This shaft lets a sewer camera rotate endlessly, at 29°/s, and passes its wiring and gas through the middle. Forward from the hull's front face, it runs in two 6903 bearings (17 × 30 × 7 mm) at 10 to 17 and 30 to 37, and a 20 × 30 × 7 mm lip seal at 38.5 to 45.5; the fork that carries the camera starts at 47 with a 60 mm recess, 4 mm deep, and four M3 screws at (±12, ±21), and an O-ring in the fork seals on this part. At the back a gear on a 17 mm slipping ring has its teeth from 1.5 to 4.5 and its hub against the rear bearing at 10, held by a DIN 471 circlip; the fixed body of a slip ring, 12.5 mm across, reaches into the middle as far as 11, a 14 mm soft sleeve sits on its rotor, which carries the leads, at 13 to 21, a 5 × 2 mm magnet faces back at 22 mm radius, 30° up from the x axis, and a knock puts 300 N sideways at 134 mm (one per robot, 200 a year).

The bearings fix the outside at 17 mm and the wiring wants the inside. A 13.5 mm bore clears the slip ring's fixed body by 0.5 mm all round, grips the soft sleeve and leaves a 1.75 mm wall. At the front bearing the knock gives 300 × 100.5 = 30 N m, over 290 mm³ that is 104 MPa.

Grit under the seal's lip would score soft steel, so I turn the shaft from stainless 420, harden it and grind the 20 mm land. A groove beside the flange lets the grinding wheel run out. From 37 to 39 mm the shaft grows from 18.6 to 20 mm, a cone that opens the lip at assembly. The step from 17 to 18.6 mm seats the front bearing.

The flange is 59.94 mm across and 4 mm thick, and fills the fork's recess. It carries the M3 threads, a flat face for the O-ring and the magnet's pocket. Journals have 0.012 mm of play, so the bearings go on by hand.

CAD program (CadQuery, mm):

```python
"""Camera shaft."""

import cadquery as cq

LEAD = 0.4  # lead-in of bores and spigots
SLIP = 0.06  # play of a pilot, taken off the shaft
PUSH = 0.012
CIRCLIP = {10: (9.6, 3.3, 1.8, 1.5, 3, 2.4), 17: (16.2, 3.8, 2.3, 1.7, 3.4, 3.3)}  # DIN 471, 1 thick: groove, lug, back, plier hole, width of a lug, gap
CLIP_W = 1.1  # width of their grooves
SEAL_CONE = (2, 2)
B6903 = (17, 30, 7)
RELIEF_W = 1.5
RELIEF_R = 0.7
BASE_Z1 = 46
ROLL_BEARING_Z, ROLL_SPACER, ROLL_SEAL = 10, 13, (20, 30, 7)
ROLL_CLIP_Z = ROLL_BEARING_Z + 2 * B6903[2] + ROLL_SPACER
ROLL_GEAR_Z = 1.5
SHAFT_END = -1.1
INDEX_R = 22
INDEX_ANGLE = 30
INDEX_D = 5
MAGNET_T = 2
SHAFT_BORE, SHAFT_FLANGE_D, FORK_Z0, SHAFT_FLANGE_T = 13.5, 60, BASE_Z1 + 1, 4
FORK_FLOOR = FORK_Z0 + SHAFT_FLANGE_T
FORK_SCREWS = [(sx * 12, sy * 21) for sx in (1, -1) for sy in (1, -1)]

# radii of the section
bore = SHAFT_BORE / 2
journal = (B6903[0] - PUSH) / 2
groove = CIRCLIP[B6903[0]][0] / 2
land = ROLL_SEAL[0] / 2
relief = (ROLL_SEAL[0] - RELIEF_W) / 2
flange = (SHAFT_FLANGE_D - SLIP) / 2

shaft = (
    cq.Workplane("XZ")
    .moveTo(bore, SHAFT_END + LEAD)
    .lineTo(bore + LEAD, SHAFT_END)
    .lineTo(journal - 0.3, SHAFT_END)
    .lineTo(journal, SHAFT_END + 0.3)
    # DIN 471 groove
    .lineTo(journal, ROLL_GEAR_Z - CLIP_W)
    .lineTo(groove, ROLL_GEAR_Z - CLIP_W)
    .lineTo(groove, ROLL_GEAR_Z)
    .lineTo(journal, ROLL_GEAR_Z)
    # bearing journal and the land of the seal
    .lineTo(journal, ROLL_CLIP_Z)
    .lineTo((ROLL_SEAL[0] - SEAL_CONE[0] + 0.6) / 2, ROLL_CLIP_Z)
    .lineTo(land, ROLL_CLIP_Z + SEAL_CONE[1])
    # round groove that a grinding wheel runs out in
    .lineTo(land, FORK_Z0 - RELIEF_W)
    .lineTo(relief + RELIEF_R, FORK_Z0 - RELIEF_W)
    .tangentArcPoint((relief, FORK_Z0 - RELIEF_W + RELIEF_R), relative=False)
    .lineTo(relief, FORK_Z0 - RELIEF_R)
    .tangentArcPoint((relief + RELIEF_R, FORK_Z0), relative=False)
    # flange
    .lineTo(flange, FORK_Z0)
    .lineTo(flange, FORK_FLOOR - LEAD)
    .lineTo(flange - LEAD, FORK_FLOOR)
    .lineTo(bore + 1, FORK_FLOOR)
    .lineTo(bore, FORK_FLOOR - 1)
    .close()
    .revolve(360, (0, 0), (0, 1))
)

flange_plane = cq.Workplane("XY", origin=(0, 0, FORK_Z0))
screw_holes = flange_plane.pushPoints(FORK_SCREWS).circle(3 / 2).extrude(SHAFT_FLANGE_T)
magnet_seat = (
    cq.Workplane("XY", origin=(0, 0, FORK_Z0))
    .polarArray(INDEX_R, INDEX_ANGLE, 360, 1)
    .circle((INDEX_D + 0.1) / 2)
    .extrude(MAGNET_T)
)

result = shaft.cut(screw_holes).cut(magnet_seat)
```
